This is the fixed half of a drone's rotor motor, 400 a year; it bolts to a nylon pod and carries the windings and shaft bearings. Heights are from the pod's seat, on the rotor axis. The pod's ceiling is 4 mm thick below the seat, with four 6.4 mm holes on a 25 mm circle and a 14 mm centre hole, and its 48.5 mm recess is 1 mm deep. M3 screws with captive 9 mm washers, which span the 6.4 mm holes and hold the ceiling, come from inside the pod and reach up to 1.2 mm. The stator has a 15 mm bore and sits from 4 to 14 mm; its coils start at 2.9 mm. Two 5 × 11 × 5 mm ball bearings carry the shaft, and a rotating ring 50 mm across begins at 3 mm. Peak load is 0.55 N m and 21 N of thrust, either way up. Cooling air comes through three 5 mm holes in the ceiling at 19 mm radius, 90 degrees apart, and a 3.6 mm bundle of leads on the fourth side, at 17 mm.

Bearings and stator must share one axis, so their seats are turned together from 6061, and the bosses, vents and threads are milled afterwards.

A tube 14.96 mm across takes the stator with adhesive. Over 451 mm² of bond, 0.55 N m is only 0.16 MPa. The bearings press into the tube's two ends, with a 5.5 mm land between them that keeps their centres 10.5 mm apart.

Nylon creeps under a tight screw. Four 6 mm bosses therefore reach right through the pod's 4 mm ceiling, and the screws pull up on metal. Their threads go through, and the screws end 1.7 mm short of the coils.

A 48 mm spigot centres the base in the pod's recess. Above it, a 52 mm rim covers the joint and stops 0.5 mm below the rotating ring. Of the seven 6 mm vents at 19 mm radius, three stand over the ceiling's holes and let air up past the coils; the ceiling covers the other four. A 7 mm hole passes the leads.

The model, in CadQuery:

```python
"""Motor base. Four tapped bosses reach through the pod's ceiling, so that the screws tighten on metal and end 1.7 short of the coils.
The origin is on the rotor axis, 23 below the pod's seat."""

import math
import cadquery as cq

SEAT_FIT = 0.007


def polar(r, degrees, about=(0, 0)):
    return about[0] + r * math.cos(math.radians(degrees)), about[1] + r * math.sin(math.radians(degrees))


POD_H = 24
POD_CEILING = 19
POD_SEAT = 23
LEAD_X = -17
VENT_R = 19
MOTOR_RIM_D = 52
MOTOR_SPIGOT_D = 48
MOTOR_BOLT_CIRCLE = 25
BASE_TOP = 25.5
STATOR_Z = 27
STATOR_H = 10
STATOR_BORE = 15
STATOR_TOP = STATOR_Z + STATOR_H
MOTOR_BEARING = (5, 11, 5, 6.9)
BASE_VENT_D, BASE_LEAD_D, BASE_HUB_D, BASE_BOSS_D, BEARING_Z = 6, 7, 13, 6, 21.5
MOTOR_SCREWS = [polar(MOTOR_BOLT_CIRCLE / 2, 45 + 90 * k) for k in range(4)]


def turned(profile):
    """A turned piece, from (radius, z) corners."""
    return cq.Workplane("XZ").polyline(profile).close().revolve(360, (0, 0, 0), (0, 1, 0))


SEAT_R, BEARING_W = (MOTOR_BEARING[1] - SEAT_FIT) / 2, MOTOR_BEARING[2]
BASE_PROFILE = [(SEAT_R + 0.3, BEARING_Z), (BASE_HUB_D / 2, BEARING_Z), (BASE_HUB_D / 2, POD_SEAT), (MOTOR_SPIGOT_D / 2 - 0.4, POD_SEAT), (MOTOR_SPIGOT_D / 2, POD_SEAT + 0.4), (MOTOR_SPIGOT_D / 2, POD_H + 0.1),
                (MOTOR_RIM_D / 2, POD_H + 0.1), (MOTOR_RIM_D / 2, BASE_TOP - 0.4), (MOTOR_RIM_D / 2 - 0.4, BASE_TOP), (8.7, BASE_TOP), (8.7, STATOR_Z), (STATOR_BORE / 2 - 0.02, STATOR_Z),
                (STATOR_BORE / 2 - 0.02, STATOR_TOP - 0.4), (STATOR_BORE / 2 - 0.4, STATOR_TOP), (SEAT_R + 0.3, STATOR_TOP), (SEAT_R, STATOR_TOP - 0.3), (SEAT_R, STATOR_TOP - BEARING_W),
                (4.75, STATOR_TOP - BEARING_W), (4.75, BEARING_Z + BEARING_W), (SEAT_R, BEARING_Z + BEARING_W), (SEAT_R, BEARING_Z + 0.3)]
BASE_VENTS = [polar(VENT_R, a) for a in (-135, -90, -45, 0, 45, 90, 135)]

bosses = (
    cq.Workplane("XY", origin=(0, 0, POD_CEILING))
    .pushPoints(MOTOR_SCREWS)
    .circle(BASE_BOSS_D / 2)
    .extrude(POD_SEAT - POD_CEILING)
)

result = (
    turned(BASE_PROFILE)
    .union(bosses)
    .copyWorkplane(cq.Workplane("XY", origin=(0, 0, BASE_TOP)))
    .pushPoints(MOTOR_SCREWS)
    .hole(3)
    .pushPoints(BASE_VENTS)
    .hole(BASE_VENT_D)
    .pushPoints([(LEAD_X, 0)])
    .hole(BASE_LEAD_D)
)
```
